Please draw the hinge pin for a float that swings through 44° on a pool cleaner. Each cleaner has one per side, so plan for 120,000 a year.

All distances run outward from the cleaner's middle plane, along the hinge axis. The bracket's wall begins at 43.2 and its boss ends at 49.8. The hole through both is 12.3 in diameter, with a keyway 4.6 wide and 13.9 across. The pin can only be put in from inside the bracket, before this goes onto the cleaner.

The float's hub begins at 50.1, but for two stop dogs that reach in to 46.3 through notches in the boss, 6.1 from the axis. It has a round seat of 6.1 radius as far as a ledge at 52.8, then a slot 6.1 wide with its floor at 55.8. The slot reaches 7.3 above the axis and is open below, and it lines up with the keyway when the float is 4° from one end of its swing. The pin has to turn with the hub and stay in it without tools or loose parts.

Knocks go through separate stops, so only the float's lift and weight remain, about 2 N. It works in chlorinated water with fine sand and is never greased.

With only about 2 N to carry, the pin is sized by its clip and not by strength. Acetal runs wet against the bracket without grease and springs well. It is moulded along its axis, with two slides for the barbs.

A 17 mm head, 2 mm thick, stays inside the bracket. The 12 mm shank turns in the 12.3 mm hole, which leaves sand some room. Two flats make the tip 6 mm wide, so the hub's slot turns the pin with the float and the wear stays in the bracket's hole.

Two fingers, 4 mm wide and about 1.8 mm thick at the root, run 10 mm from the head to their barbs. They pass the bracket by its keyway, bend in by 0.7 mm in the hub and click behind its ledge. Each is a slice of a ring, with its inner edges 1.26 mm from the neutral axis at the root. The strain there is 3 × 1.26 × 0.7 / 10² = 2.6%, which acetal takes for a single push.

The shank is cut to an H with a 3.4 mm web, which gives the fingers space to bend.

The part in FreeCAD (millimetres):

```python
"""Float pivot. Z runs outward along the hinge axis; Z = 0 is the head's outer face, 42.9 from the cleaner's middle plane."""

from math import radians, tan
import FreeCAD as App
import Part
from FreeCAD import Vector

WALL = 2.5
DRAFT = 1
BORE_DRAFT = 0.6
COWL_Y = 46.5
COWL_X = 100
PIVOT_X = 168
JOURNAL_D = 12
PIN_END_PLAY = 0.3
PIN_HEAD_D = 17
PIN_HEAD_T = 2
PIN_WEB = 3.4
PIN_NOSE = 2.6
FINGER_W, FINGER_T, FINGER_GAP, FINGER_BARB = 4, 1.7, 1.5, 0.7
HUB_LEDGE_Y = 52.8
PIN_TIP_W = 6

Z_AXIS = Vector(0, 0, 1)


def slope(angle):
    return tan(radians(angle))


def profile(points, y=0):
    """Face from (x, z) points, square to Y."""
    corners = [Vector(x, y, z) for x, z in points]
    return Part.Face(Part.makePolygon(corners + corners[:1]))


def rectangle(x, z, width, height):
    """Level rectangular wire centred on (x, 0, z)."""
    a, b = width / 2, height / 2
    return Part.makePolygon([
        Vector(x - a, -b, z), Vector(x + a, -b, z), Vector(x + a, b, z), Vector(x - a, b, z), Vector(x - a, -b, z)])


def rounded_rectangle(y, z, width, height, radius):
    """Level rectangular wire with round corners, centred on (0, y, z)."""
    a, b = width / 2, height / 2
    c, d = a - radius, b - radius
    return Part.Wire([
        Part.makeLine(Vector(-c, y - b, z), Vector(c, y - b, z)),
        Part.makeCircle(radius, Vector(c, y - d, z), Z_AXIS, 270, 360),
        Part.makeLine(Vector(a, y - d, z), Vector(a, y + d, z)),
        Part.makeCircle(radius, Vector(c, y + d, z), Z_AXIS, 0, 90),
        Part.makeLine(Vector(c, y + b, z), Vector(-c, y + b, z)),
        Part.makeCircle(radius, Vector(-c, y + d, z), Z_AXIS, 90, 180),
        Part.makeLine(Vector(-a, y + d, z), Vector(-a, y - d, z)),
        Part.makeCircle(radius, Vector(-c, y - d, z), Z_AXIS, 180, 270),
    ])


PIN_START = COWL_Y - WALL - (PIVOT_X + PIN_HEAD_D / 2 - COWL_X) * slope(BORE_DRAFT) - PIN_END_PLAY
PIN_L = HUB_LEDGE_Y + 0.1 - PIN_START

r, tip = JOURNAL_D / 2, PIN_L + PIN_NOSE
grow = tip * slope(DRAFT)

fingers = profile([
    (r - FINGER_T - 0.2, -1), (r - 0.1, -1), (r - 0.1, PIN_L), (r + 0.1 + FINGER_BARB, PIN_L),
    (r + 0.1 + FINGER_BARB, PIN_L + 0.3), (r - 0.4, tip), (r - FINGER_T + 0.1, tip),
]).revolve(Vector(0, 0, 0), Z_AXIS, 360)
wedge = profile([
    (-FINGER_W / 2, 0), (FINGER_W / 2, 0), (FINGER_W / 2 - grow, tip), (-FINGER_W / 2 + grow, tip),
], -PIN_HEAD_D).extrude(Vector(0, 2 * PIN_HEAD_D, 0))
fingers = fingers.common(wedge)

pin = profile([
    (0, -PIN_HEAD_T), (PIN_HEAD_D / 2, -PIN_HEAD_T), (PIN_HEAD_D / 2, 0), (r + 0.05, 0),
    (r - 0.05, tip - 1), (r - 0.8, tip - 0.2), (0, tip - 0.2),
]).revolve(Vector(0, 0, 0), Z_AXIS, 360)

# room for the fingers to bend in
room_w = FINGER_W + 2 * FINGER_GAP
for y in (PIN_WEB / 2 + r, -PIN_WEB / 2 - r):
    room = Part.makeLoft([
        rounded_rectangle(y, 0, room_w, JOURNAL_D, 1),
        rounded_rectangle(y, tip, room_w + 2 * grow, JOURNAL_D + 2 * grow, 1 + grow),
    ], True, True)
    pin = pin.cut(room)

# two flats on the tip
flat_z, flat_h = PIN_L - 0.4, PIN_NOSE + 1
flat_grow = flat_h * slope(2)
for x in (-(PIN_TIP_W + JOURNAL_D) / 2, (PIN_TIP_W + JOURNAL_D) / 2):
    flat = Part.makeLoft([
        rectangle(x, flat_z, JOURNAL_D, 2 * JOURNAL_D),
        rectangle(x, flat_z + flat_h, JOURNAL_D + 2 * flat_grow, 2 * JOURNAL_D + 2 * flat_grow),
    ], True, True)
    pin = pin.cut(flat)

result = pin.fuse(fingers).removeSplitter()
Part.show(result)
```
